Operators in gloves open the door of a benchtop wafer dryer by its left edge, normally with under 10 N, though someone may tug with 100 N while it is locked. The door is 19 mm thick and of soft plastic; a pocket in its back, 153 mm long and 4 mm deep, runs 19 mm in from that edge and has M4 tapped holes 10.5 mm from the edge, at mid-length and 60 mm to either side. Where the pocket's floor meets the door's edge, the corner is bevelled by 1 mm over the middle 148.6 mm, for the handle's bend. Nothing may stand out behind the door, the fixed front panel begins 6.5 mm beside its edge and mustn't be touched when the door shakes with the running machine, and the 200 handles a year are wiped with dilute peroxide.

Screws in soft plastic shouldn't carry the pull. So the handle is a strip that wraps round the door's edge: its 18 mm flange lies behind the door, and pulling presses it against the pocket's floor. The three screws only keep it in place.

It is laser-cut from 1.5 mm 304 sheet and bent twice, which needs no tooling at this volume and stands peroxide. Sheet and button heads take 1.5 + 2.2 = 3.7 mm of the 4 mm pocket. Beside the door the strip leaves 6.5 − 1.5 = 5 mm for shaking.

In front, a lip stands 10.5 mm clear of the door and reaches 10.5 mm over it, for the fingertips. At 148 mm the handle fits the pocket and takes a whole gloved hand. A 100 N tug at the lip's edge bends it with 100 × 11.25 / (148 × 1.5² / 6) = 20 MPa, far below yield. The free corners are rounded by 3 mm. Left square, as the laser cuts them, the edges along the lip and at both ends could cut a glove and the finger in it. So the strip's edges are rounded by 0.5 mm, all round and on both faces, before it is bent.

The part in build123d (millimetres):

```python
"""Handle. A strip round the door's edge. The origin is on the door's left edge, at the handle's mid-length and level with the door's front face; z points out of the front."""

from build123d import *

CLEAR = {3: 3.4, 4: 4.5, 5: 5.5, 6: 6.6, 8: 9}
DOOR_LEFT = -160
HANDLE_L, HANDLE_T, HANDLE_RISE, HANDLE_LIP, HANDLE_CORNER, HANDLE_EDGE_R = 148, 1.5, 12, 12, 3, 0.5
HANDLE_FLANGE = 18
HANDLE_SEAT = 15
HANDLE_SCREW_AT = [(DOOR_LEFT + 10.5, v) for v in (-60, 0, 60)]


def outline(*points):
    """A closed outline; a third number is the radius of that corner."""
    with BuildSketch() as sketch:
        Polygon(*[p[:2] for p in points], align=None)
        for x, y, radius in (p for p in points if len(p) == 3):
            fillet(sketch.vertices().sort_by_distance((x, y, 0))[0], radius)
    return sketch.sketch


def folded(t, radius, *points):
    """The section of a sheet with square bends: the points run along one face, and the metal lies to their left."""
    path = [Vector(*p) for p in points]
    ways = [(b - a).normalized() for a, b in zip(path, path[1:])]
    lefts = [Vector(-way.Y, way.X) * t for way in ways]
    near, far = [points[0]], [tuple(path[0] + lefts[0])[:2]]
    for k, corner in enumerate(path[1:-1]):
        outer = ways[k].cross(ways[k + 1]).Z > 0
        near.append((corner.X, corner.Y, radius + t * outer))
        far.append((*tuple(corner + lefts[k] + lefts[k + 1])[:2], radius + t * (not outer)))
    return outline(*near, points[-1], tuple(path[-1] + lefts[-1])[:2], *far[::-1])


def drill(at, way, d, depth, pointed=False):
    add(Solid.make_cylinder(d / 2, depth, Plane(at, z_dir=way)), mode=Mode.SUBTRACT)
    if pointed:
        add(Solid.make_cone(d / 2, 0, 0.3 * d, Plane(at, z_dir=way).offset(depth)), mode=Mode.SUBTRACT)


UP = (0, 0, 1)

back = -HANDLE_SEAT - HANDLE_T
with BuildPart() as part:
    extrude(Plane.XZ * folded(HANDLE_T, HANDLE_T, (HANDLE_LIP - HANDLE_T, HANDLE_RISE), (-HANDLE_T, HANDLE_RISE), (-HANDLE_T, back), (HANDLE_FLANGE, back)), HANDLE_L / 2, both=True)
    fillet(part.edges().filter_by(Axis.Z).filter_by(lambda edge: edge.center().X > 1), HANDLE_CORNER)
    # All round the strip on both faces, so all edges but the short ones across the sheet and the long ones beside its bends
    fillet(part.edges().filter_by(lambda edge: HANDLE_T + 0.1 < edge.length < HANDLE_L - 0.1), HANDLE_EDGE_R)
    for u, v in HANDLE_SCREW_AT:
        drill((u - DOOR_LEFT, v, back), UP, CLEAR[4], HANDLE_T)

result = part.part
```
